This wheel drives the track of a pool robot and is itself driven, on one side, by a 17-tooth gear of module 2 and 20°, 66 mm from its axis. Along that axis, from the robot's middle, the gear lies at z 104 to 116; the rubber track runs from 104 to 145, with inner teeth 3 mm high up to z 139 at a pitch of 6.75 mm, bending 1.6 mm outside the wheel; the frame's bearing ends at z 112; and a cap of 47.9 mm radius seats at z 142. A six-toothed axle passes through, 19 mm at its root, 23.2 over its teeth, each 4.4 wide, with up to 8.2 N m in a jam; 80,000 wheels a year work in water and sand.

A 66 mm distance to a 17-tooth gear gives 49 teeth and a tip radius of 51 mm. Bending 1.6 mm further out, the track has a pitch of 2π × 52.6 / 49 = 6.75 mm, so the same teeth can mesh with both gear and track. That saves a separate sprocket.

The wheel is injection moulded in acetal, which suits wet gear teeth. The teeth run from z 104 to 139.5, where a web closes their gaps. This web is also the flange that stops the track's teeth from wandering outward. A shallow recess outside it takes the cap.

The hub reaches in to z 112.5, half a millimetre from the bearing, and gives the spline 29.5 mm of length. At 8.2 N m the flanks, which touch over 1.6 mm of height, bear only about 2.7 MPa. Six ribs, 2 mm thick, tie hub to rim, which is hollow behind the teeth and leaves 2.4 to 3.1 mm of wall under them.

The part in CadQuery (millimetres):

```python
"""Front wheel."""

import math
import cadquery as cq

WALL = 2.5  # of most mouldings
DRAFT = 1  # degrees
FIT_DRAFT = 0.6  # on teeth, ribs, hub and the inside of the rim
SLOPE, FIT_SLOPE = math.tan(math.radians(DRAFT)), math.tan(math.radians(FIT_DRAFT))
END_PLAY = 0.5
CORNER_R = 1.2
MODULE, PRESSURE_ANGLE, BACKLASH = 2, 20, 0.3
FRONT_TEETH = 49
TRACK_TIGHT = 0.75
FRONT_R = MODULE * (FRONT_TEETH / 2 + 1)
TRACK_Y, OUTER_Y = 104, 145
WEB_Y = 139.5  # inner face of the web
BEARING_Y = 112
SPLINE_TEETH = 6
SPLINE_PLAY = 0.25
WHEEL_SPLINE = (19, 23.2, 4.4)
HUB_RIB_COUNT = 6
GATE_PIP_AT, GATE_PIP_D = 17.5, 3  # a wheel is gated on this pip, which stands in the hollow of its cap


def turned(*profile):
    """A solid of revolution about Z, from (radius, z) corners."""
    return cq.Workplane("XZ").polyline(profile).close().revolve(360, (0, 0), (0, 1))


def peg(d, start, end, slope=SLOPE):
    """A drafted post or core pin along Z, of diameter d at its small end."""
    return turned((0, start), (d / 2 + slope * abs(end - start), start), (d / 2, end), (0, end))


def block(x0, x1, y0, y1, start, end, slope=SLOPE):
    """A drafted block along Z with these sizes at start; it narrows toward end, or widens if the slope is negative."""
    less = slope * abs(end - start)
    return (
        cq.Workplane("XY", origin=((x0 + x1) / 2, (y0 + y1) / 2, start))
        .rect(x1 - x0, y1 - y0)
        .workplane(offset=end - start)
        .rect(x1 - x0 - 2 * less, y1 - y0 - 2 * less)
        .loft(ruled=True)
    )


def gear_outline(teeth, z, thinner, shorter):
    """Involute teeth, the first on X; the flanks stand back by thinner, tips and roots by shorter."""
    pitch = MODULE * teeth / 2
    base, root = pitch * math.cos(math.radians(PRESSURE_ANGLE)), pitch - 1.25 * MODULE - shorter
    tip = pitch + MODULE - shorter

    def involute(radius):
        angle = math.acos(min(base / radius, 1))
        return math.tan(angle) - angle

    def flank(radius, tooth, side):
        half = (math.pi * MODULE / 4 - BACKLASH / 4) / pitch + involute(pitch) - involute(radius) - thinner / radius
        angle = math.tau * tooth / teeth + side * half
        return radius * math.cos(angle), radius * math.sin(angle)

    outline = cq.Workplane("XY", origin=(0, 0, z)).moveTo(*flank(root, 0, -1))
    for k in range(teeth):
        outline = (
            outline.threePointArc(flank(pitch, k, -1), flank(tip, k, -1))
            .lineTo(*flank(tip, k, 1))
            .threePointArc(flank(pitch, k, 1), flank(root, k, 1))
        )
        if k < teeth - 1:
            outline = outline.lineTo(*flank(root, k + 1, -1))
    return outline.close().val()


def toothed(teeth, start, end, proud=0):
    """A drafted gear body, full size at end; its flanks may stand proud there, where no gear meshes."""
    draft = FIT_SLOPE * abs(end - start)
    outlines = [gear_outline(teeth, start, draft - proud, draft), gear_outline(teeth, end, -proud, 0)]
    return cq.Workplane(obj=cq.Solid.makeLoft(outlines, True))


def splined(sizes, start, end, play=0):
    """A drafted shaft with straight-sided teeth; with play, its socket."""
    root, over, width = [size + play for size in sizes]
    shaft = peg(root, start, end)
    tooth_pair = block(-over / 2, over / 2, -width / 2, width / 2, start, end)
    for k in range(SPLINE_TEETH // 2):
        shaft = shaft.union(tooth_pair.rotate((0, 0, 0), (0, 0, 1), k * 360 / SPLINE_TEETH))
    return shaft


def wheel_socket():
    """The stub axle's socket in wheel and cap."""
    return splined(WHEEL_SPLINE, OUTER_Y, BEARING_Y + END_PLAY, SPLINE_PLAY)


teeth = FRONT_TEETH
radius = FRONT_R

face, hub, rim = WEB_Y + WALL, WHEEL_SPLINE[0] / 2 + 3.5, MODULE * (teeth / 2 - 1.25) - WALL
rib_end = BEARING_Y + 6


def inside_corner(edge):
    """Whether this edge is a sharp hollow between web, hub, ribs and the inside of the rim."""
    middle = edge.positionAt(0.5)
    if math.hypot(middle.x, middle.y) > rim + 1 or middle.z < rib_end - 0.01:
        return False
    # the straight edges at the ribs' ends are outside corners
    return middle.z > rib_end + 0.01 or edge.geomType() != "LINE"


body = toothed(teeth, TRACK_Y, WEB_Y, 0.24)
body = body.cut(peg(2 * rim - 1.2, TRACK_Y, WEB_Y, FIT_SLOPE))
body = body.union(
    turned((0, WEB_Y), (radius, WEB_Y), (radius - 0.2, OUTER_Y - 0.6), (radius - TRACK_TIGHT, OUTER_Y), (radius - 2.3, OUTER_Y),
           (radius - 2.5, face), (0, face))
)  # web, and the flange that guides the track
body = body.union(peg(2 * hub, WEB_Y, BEARING_Y + END_PLAY, FIT_SLOPE))
rib = block(hub - 1, rim + 0.6, -1, 1, WEB_Y, rib_end, slope=FIT_SLOPE)
for k in range(HUB_RIB_COUNT):
    body = body.union(rib.rotate((0, 0, 0), (0, 0, 1), k * 360 / HUB_RIB_COUNT))
body = body.edges().filter(inside_corner).fillet(CORNER_R)
body = body.union(peg(GATE_PIP_D, WEB_Y + 1, OUTER_Y, 3 * SLOPE).translate((GATE_PIP_AT, 0, 0)))
body = body.cut(wheel_socket())

result = body
```
